Under the oil tank of a refuse grab, a hand hole of 316 mm lets fitters reach the pump's pipe and clean the tank. This part closes it from below. The hole's centre is the datum; around it the tank floor is flat, with twelve blind M10 threads, 12 mm deep, on a circle of 376 mm. The tank must also drain here, through an M20 plug. About 0.7 m of oil stands above, and not a drop may leak into the pit. If the grab comes down on a hard lump, its whole 4.4 t may rest on a patch 100 mm across. Twenty are made a year.

The lump, not the oil, sets the thickness. With 43 kN on a 100 mm patch over a 316 mm hole, a 15 mm plate sees about 230 MPa, and may yield locally at the drain hole; 10 mm would see over 500. So it is a 15 mm disc of S355, 410 mm across, laser cut and then drilled, tapped and grooved. Such a blow presses it against the floor, so the screws don't carry it.

An O-ring of 330 × 5 mm seals it. Its groove is 4 mm deep, for 20 % squeeze, and 6.75 mm wide. It lies between hole and screws, with 5 mm of land inside and 12 mm outside, so no screw is in the oil.

Twelve 11 mm holes put a screw every 98 mm, which keeps the squeeze even. M10 × 25 screws reach 10 mm into the 12 mm threads. The M20 drain thread is in the middle.

The plug needs a guard. Its head, 30 mm across flats, stands 12.5 mm proud, so on a plain cover a lump would meet it first. With 43 kN on 30 mm instead of 100, the plate would see about 370 MPa even without the hole, over its yield of 355, and the plug might leak. So a guard ring of S355 stands round the plug, 100 mm outside, 60 mm inside and 20 mm high, welded on before the groove is cut. It takes the blow, and a socket still fits inside.

The part in FreeCAD (millimetres):

```python
"""Tank cover. It closes the hole through which the pump's pipe is coupled and the tank is cleaned.

It is drawn upside down: z = 0 is the grooved face against the tank floor, and z points down when it is fitted.
"""

import FreeCAD as App
import Part
from FreeCAD import Vector
from math import cos, radians, sin

CLEAR = {3: 3.2, 4: 4.5, 8: 9, 10: 11, 12: 13.5, 16: 17.5, 20: 22, 24: 28}
TANK_COVER = (410, 15)
GUARD_RING = (100, 60, 20)  # outside, inside, height; it keeps lumps off the drain plug's head
COVER_BOLT_R = 188
BELL_RING = (330, 5)
SQUEEZE = 0.2
GROOVE_WIDTH = 1.35


def polar(radius, angle):
    return Vector(radius * cos(radians(angle)), radius * sin(radians(angle)), 0)


def circle_of(count, radius):
    return [polar(radius, 360 / count * (i + 0.5)) for i in range(count)]


def disc(d, bore, t, points=(), hole=0):
    cutters = [Part.makeCylinder(bore / 2, t)]
    cutters += [Part.makeCylinder(hole / 2, t, point) for point in points]
    return Part.makeCylinder(d / 2, t).cut(cutters)


def ring_groove(bore, cord):
    d = bore + 2 * cord
    return disc(d, d - 2 * cord * GROOVE_WIDTH, cord * (1 - SQUEEZE))


d, t = TANK_COVER
cover = disc(d, 20, t, circle_of(12, COVER_BOLT_R), CLEAR[10])
guard = disc(*GUARD_RING).translated(Vector(0, 0, t))
cover = cover.fuse(guard).removeSplitter()  # welded on before the groove is cut
cover = cover.cut(ring_groove(*BELL_RING))

result = cover
Part.show(result)
```
